- Holds the front end of a drone's battery, which is set on from above, down and sideways. The back end is clamped elsewhere and sets the battery's position.
- Datum: the lid's top face and the aircraft's middle.
- Lid: M3 threaded inserts at 35 and 104 mm from the middle.
- Battery: the screw's seat on its end is 112 mm from the middle, and up to 0.5 mm further on some packs. Its underside is 5 mm above the lid, with guide ribs 18.6 mm apart. The seat is the floor of a recess 19 mm wide, open below, whose top is 19 mm above the lid.
- A thumb screw tightens onto the battery's end, 12.5 mm above the lid. Its collar is 6 mm across and 5 mm long, followed by a 12 mm head.
- The position must be adjustable by about 1 mm lengthwise, to suit the battery's connector.
- Load: 17 N upward at the collar when the aircraft is lifted by its battery.
- 100 a year, used outdoors.

If this end clamped too, a long battery would be forced against the datum at the back. So the upright lug stands at 113 mm, 1 mm clear of the nominal battery. The screw's collar slides in a 6.5 mm hole in the lug, like a pin: it holds up, down and sideways but leaves the length free. The screw's head stays 2 mm outside the lug.

The piece is cut by laser from 2 mm 5052 and bent once, with an inside radius equal to its thickness. A width of 18 mm runs between the battery's ribs with 0.3 mm on each side.

The two screw slots are 5 mm long for M3 screws, which gives 1 mm of adjustment each way. The lift bends the strip at the outer screw: 17 N x 10 mm / 9.7 mm³ = 18 MPa, which is small for this alloy. A long slot lies between the screws.

CAD program (build123d, mm):

```python
"""Fore battery rail. Stands clear of the longest pack; the thumb screw seats on the pack, and its collar is a pin in this lug."""

from build123d import *

CLEAR = {2: 2.4, 2.2: 2.5, 2.5: 2.9, 3: 3.4}
CASE_L = 229
RAIL_W, RAIL_T, RAIL_HALF, RAIL_LUG, RAIL_BEND, LATCH_Z = 18, 2, 112, 18, 2, 12.5
RAIL_SCREWS = [(0, y) for y in (-104, -35, 35, 104)]
RAIL_START = 27
RAIL_CORNER = 4
RAIL_PLAY, COLLAR_HOLE = 1, 6.5  # at the fore rail
RAIL_SLOTS = [(69, 48, 8), *((y, 5, CLEAR[3]) for _, y in RAIL_SCREWS[2:])]  # middle, length, width; the short ones let each rail be set to the connector
CUT = Mode.SUBTRACT
MIDDLE = ((0, 0),)


def rod(d, start, end, at=MIDDLE, plane=Plane.XY, mode=Mode.ADD):
    """Round bosses or holes along a plane's normal."""
    with BuildSketch(plane.offset(start)) as sketch, Locations(*at):
        Circle(d / 2)
    extrude(sketch.sketch, end - start, mode=mode)


def oblong(w, h, r=0, plane=Plane.XY, at=MIDDLE):
    with BuildSketch(plane) as sketch, Locations(*at):
        RectangleRounded(w, h, r) if r else Rectangle(w, h)
    return sketch.sketch


def pad(w, h, start, end, r=0, at=MIDDLE, plane=Plane.XY, mode=Mode.ADD):
    """Rectangular pads or pockets along a plane's normal."""
    extrude(oblong(w, h, r, plane.offset(start), at), end - start, mode=mode)


def rail_slots():
    with BuildSketch() as slots:
        for y, length, width in RAIL_SLOTS:
            with Locations((0, y)):
                SlotOverall(length, width, rotation=90)
    return slots.sketch


reach = RAIL_HALF + RAIL_PLAY
hole = COLLAR_HOLE

with BuildPart() as rail:
    pad(2 * (reach + RAIL_T), 4 * RAIL_LUG, -RAIL_W / 2, RAIL_W / 2, RAIL_BEND + RAIL_T, [(0, 2 * RAIL_LUG)], Plane.YZ)
    pad(2 * reach, 4 * RAIL_LUG - 2 * RAIL_T, -RAIL_W, RAIL_W, RAIL_BEND, [(0, 2 * RAIL_LUG)], Plane.YZ, CUT)
    split(bisect_by=Plane.XY.offset(RAIL_LUG), keep=Keep.BOTTOM)
    split(bisect_by=Plane.XZ.offset(-RAIL_START), keep=Keep.BOTTOM)
    fillet(rail.edges().filter_by(Axis.Y).group_by(Axis.Z)[-1] + rail.edges().filter_by(Axis.Z).group_by(Axis.Y)[0], RAIL_CORNER)
    rod(hole, -CASE_L, CASE_L, [(0, LATCH_Z)], Plane.XZ, CUT)
    extrude(rail_slots(), RAIL_T, mode=CUT)

result = rail.part
```
